We need the upright that splits a tall cabinet into a box bay on the left and a coat bay on the right. It carries about 700 N down to the floor.

Datum: its mid-plane, mid-depth of the case (y to the rear), top of the floor panel.
- Floor at z 0 and top at z 1433, each able to take a tongue 6 mm deep.
- Front limit y -310. The back panel's face is at y 279.
- Shelves 15 mm thick, with tongues 510 mm long and 6 mm deep centred at y -15.5 and shoulders beyond: left at z 354.5, 716.5 and 1078.5, right at z 1220.
- Lock strikes on both faces, M4 holes at y -279, z 994 and 1022. Each takes a 150 N tug.
- Door catches on both faces, M4 holes at y -289.5, z 786 and 814.
- Rod socket on the right face at y -15.5, z 1150: three 3 x 12 screws evenly spaced on a 22 mm radius, one straight below the centre, through a 2 mm flange.
- Case screws, 4 x 40, enter the edges on the mid-plane: at y -225.5, -15.5 and 194.5 through the top (9 mm of wood above the tongue) and the floor (12 mm below it), and at z 179.1, 537.4, 895.6 and 1253.9 through the 15 mm back. The same screws enter each shelf's end at y -225.5 and 194.5, at mid-thickness.

Quantity: 1,000 a year.

Shelves arrive from both sides, so what matters is the wood left between their mortises. The hat shelf sits 141.5 mm above the nearest box shelf, so no two mortises meet. With 15 mm birch plywood, 9 mm remains behind each. At equal heights only 3 mm would be left.

The panel is CNC routed with a tongue 510 mm long and 6 mm high at top and bottom. Its shoulders, 39.5 mm at each end, cover the longer mortises that a round cutter leaves. Each shelf is screwed through the divider from the opposite face, with two countersunk holes per shelf.

Strikes and catches get 4.5 mm through holes, so one pair of bolts clamps a fitting on each face and a tug doesn't depend on wood threads. The socket's pilot holes stop 4.5 mm short of the left face. Both front edges are rounded to 2 mm.

The model, in FreeCAD:

```python
"""Divider."""

from math import cos, radians, sin
import FreeCAD as App
import Part
from FreeCAD import Vector

HEIGHT = 1651
DEPTH = 620
PLY = 15
FLOOR_T = 18
BACK_T = PLY
CASTER_H, RAIL_H = 130, 55
HOUSE, FIT = 6, 0.3  # depth of every housing, and its play for glue
CORNER_R = 5.5  # routed inside corners
EASE_R = 2  # edges that a hand meets inside
BACK_INSET = 16
TONGUE_L = 510
PLINTH = RAIL_H + FLOOR_T
FLOOR_Z = CASTER_H + PLINTH
INNER_H = HEIGHT - PLY - FLOOR_Z
FRONT = -DEPTH / 2
INNER_D = DEPTH - BACK_INSET - BACK_T
INNER_Y = FRONT + INNER_D / 2
MORTISE_L = TONGUE_L + 4 * CORNER_R  # the shoulders hide its round ends
CUBBY_ZS = [i * (INNER_H + PLY) / 4 - PLY / 2 for i in (1, 2, 3)]
HAT_Z = 1220
ROD_Z = 1150
FLANGE_T = 2
SOCKET_SCREW_R = 22
SOCKET_SCREWS = [(SOCKET_SCREW_R * cos(radians(a)), SOCKET_SCREW_R * sin(radians(a))) for a in (30, 150, 270)]
CASE_SCREW = (4, 40)
FACE_SCREW = (3, 12)
CLEARANCE = {3: 3.4, 3.5: 4, 4: 4.5}
PILOT = {3: 2.1, 3.5: 2.5, 4: 2.8}
JOINT_PITCH = 210
JOINT_YS = [INNER_Y + i * JOINT_PITCH for i in (-1, 0, 1)]
SHELF_YS = JOINT_YS[::2]
BACK_SCREW_ZS = [INNER_H * i / 8 for i in (1, 3, 5, 7)]
HINGE_GAP = 3
DOOR_Y = FRONT - HINGE_GAP
LOCK_Z = 1211 - FLOOR_Z
LOCK_L = 29
CAM_PLAY = 2  # between cam and strike
CAM_Y = DOOR_Y - PLY + LOCK_L
STRIKE_T = 2
STRIKE_Y = CAM_Y - CAM_PLAY - STRIKE_T
STRIKE_BOLT_Y, CATCH_BOLT_Y, BOLT_ZS = 24, 22, [-14, 14]
CATCH_Z = 800
KEEPER_T = 1.5
CATCH_Y = DOOR_Y + KEEPER_T
BOLTS = [(y, z + dz) for y, z in [(STRIKE_Y + STRIKE_BOLT_Y, LOCK_Z), (CATCH_Y + CATCH_BOLT_Y, CATCH_Z)] for dz in BOLT_ZS]

X, Y, Z = Vector(1, 0, 0), Vector(0, 1, 0), Vector(0, 0, 1)


def edges_along(shape, axis):
    return [e for e in shape.Edges if abs(e.tangentAt(e.FirstParameter).dot(axis)) > 0.999]


def countersink(screw, point, direction):
    hole = Part.makeCylinder(CLEARANCE[screw[0]] / 2, FLOOR_T, point, direction)
    return hole.fuse(Part.makeCone(screw[0], 0, screw[0], point, direction))


def pilot(screw, through, point, direction):
    """Pilot hole for a screw that first passes through so much of another piece."""
    return Part.makeCylinder(PILOT[screw[0]] / 2, screw[1] - through + 0.5, point, direction)


def housing(s, y, z, length, width, radius):
    """Mortise routed into the left (-1) or right (1) face."""
    corner = Vector(s * (PLY - HOUSE) / 2 - HOUSE / 2, y - length / 2, z - width / 2)
    cutter = Part.makeBox(HOUSE, length, width, corner)
    return cutter.makeFillet(radius, edges_along(cutter, X))


# A panel with a shouldered tongue at the top and bottom
panel = Part.makeBox(PLY, INNER_D, INNER_H, Vector(-PLY / 2, FRONT, 0))
tongue = Part.makeBox(PLY, TONGUE_L, INNER_H + 2 * HOUSE, Vector(-PLY / 2, INNER_Y - TONGUE_L / 2, -HOUSE))
divider = panel.fuse(tongue).removeSplitter()
shoulders = [
    e
    for e in edges_along(divider, X)
    if abs(e.CenterOfMass.y - INNER_Y) < INNER_D / 2 - 1
    and abs(e.CenterOfMass.z - INNER_H / 2) < INNER_H / 2 + 1
]
divider = divider.makeFillet(CORNER_R, shoulders)
front_edges = [e for e in edges_along(divider, Z) if abs(e.CenterOfMass.y - FRONT) < 0.01]
divider = divider.makeFillet(EASE_R, front_edges)

cutters = []
for s, shelf_zs in [(-1, CUBBY_ZS), (1, [HAT_Z])]:
    for z in shelf_zs:
        cutters.append(housing(s, INNER_Y, z + FIT / 2, MORTISE_L, PLY + FIT, CORNER_R))
        cutters += [countersink(CASE_SCREW, Vector(-s * PLY / 2, y, z), X * s) for y in SHELF_YS]

cutters += [pilot(FACE_SCREW, FLANGE_T, Vector(PLY / 2, INNER_Y + y, ROD_Z + z), -X) for y, z in SOCKET_SCREWS]
cutters += [Part.makeCylinder(CLEARANCE[4] / 2, PLY, Vector(-PLY / 2, y, z), X) for y, z in BOLTS]

cutters += [pilot(CASE_SCREW, PLY - HOUSE, Vector(0, y, INNER_H + HOUSE), -Z) for y in JOINT_YS]
cutters += [pilot(CASE_SCREW, FLOOR_T - HOUSE, Vector(0, y, -HOUSE), Z) for y in JOINT_YS]
cutters += [pilot(CASE_SCREW, BACK_T, Vector(0, FRONT + INNER_D, z), -Y) for z in BACK_SCREW_ZS]

for cutter in cutters:
    divider = divider.cut(cutter)

result = divider
Part.show(result)
```
